Inside a trolley's column, a hand-pulled wire has to draw a sprung lock pin out of its hole, and this rocker turns the one motion into the other. Its pivot, the datum, is a fixed 8 mm journal with a flanged bush of 10 mm outside. The pin's line slopes down to the rear at 40 degrees and passes 48 mm from the pivot, on its upper rear side. The pin ends in a fork with an 8 mm gap and an 8 mm cross pin, and needs 120 N over 7.5 mm. The wire runs level, 72 mm below the pivot, and is held in a swivelling clamp with an 8 mm pin, 64 mm behind the pivot. The clamp's head sits on the rocker's face and holds the wire 3 mm above it. Yearly need: 30, for use deep in a slot that is open at the front.

The pin pulls in the middle of the plate's thickness and the wire only 2.5 + 3 = 5.5 mm beside it, so a flat plate does the job: 5 mm 304, laser cut, with the bush's and the clamp's holes reamed. It enters the fork's 8 mm gap with room on both sides.

The wire acts at 72 mm and the pin at 48, so the wire needs 120 x 48 / 72 = 80 N and moves about 11 mm. At the hub the moment is 5.8 N m. With the 10 mm hole taken out of the 26 mm hub, that is about 11 MPa. The wire's offset also tips the plate with 80 x 5.5 = 440 N mm. On the 16 mm of hub beside the hole, 5 mm thick, that adds 7 MPa at most; 304 yields at about 200.

The short arm ends in an open slot 8.3 mm wide. The cross pin travels straight while the arm swings about 9 degrees, so it must slide along the arm; an open slot also lets the rocker be fitted from the side. The arm is 22 mm wide, which leaves nearly 7 mm for each tine. The long arm is 96 mm between centres and tapers from 24 to 16 mm.

The part in build123d (millimetres):

```python
"""Rocker."""

from math import atan2, cos, degrees, hypot, radians, sin
from build123d import *

PLATE = 5
TILT_X = 233
TILT_Z = 655
LOCK_DIP = 40
SLEEVE_BACK = 139
FORK_BASE = SLEEVE_BACK + 4  # behind its lock nut, which is the pin's inward stop
FORK_L = 32
ROCKER_SHORT, ROCKER_END = 48, (66, 434)
CLAMP_PIN = 8
XP = (1, 0, 0)
YP = (0, 1, 0)
ZP = (0, 0, 1)


def at(x, y, z, up=ZP, along=None):
    """A place whose z axis points `up` and whose x axis points `along`."""
    return Location(Plane((x, y, z), x_dir=along or (YP if abs(up[0]) > 0.9 else XP), z_dir=up))


def polar(radius, angle):
    return radius * cos(radians(angle)), radius * sin(radians(angle))


def on_lock(radius, aside=0):
    """x and z of a point on the lock pin's line, or `aside` below it."""
    out, below = polar(radius, 180 + LOCK_DIP), polar(aside, 270 + LOCK_DIP)
    return TILT_X + out[0] + below[0], TILT_Z + out[1] + below[1]


ROCKER_AT = on_lock(FORK_BASE + FORK_L, ROCKER_SHORT)
ROCKER_TAIL = (ROCKER_END[0] - ROCKER_AT[0], ROCKER_END[1] - ROCKER_AT[1])

with BuildPart() as rocker:
    with BuildSketch(Plane.XZ):
        Circle(13)
        with Locations(Rot(0, 0, degrees(atan2(ROCKER_TAIL[1], ROCKER_TAIL[0])))):
            Polygon((0, -12), (hypot(*ROCKER_TAIL), -8), (hypot(*ROCKER_TAIL), 8), (0, 12), align=None)
        with Locations(ROCKER_TAIL):
            Circle(9)
        with Locations(Rot(0, 0, LOCK_DIP)):
            Rectangle(22, ROCKER_SHORT + 8, align=(Align.CENTER, Align.MIN))
            with Locations((0, ROCKER_SHORT + 8)):
                SlotCenterToCenter(20, 8.3, rotation=90, mode=Mode.SUBTRACT)
    extrude(amount=PLATE / 2, both=True)
    with Locations(at(0, 0, 0, YP)):
        Hole(10 / 2)
    with Locations(at(ROCKER_TAIL[0], 0, ROCKER_TAIL[1], YP)):
        Hole(CLAMP_PIN / 2)

result = rocker.part
```
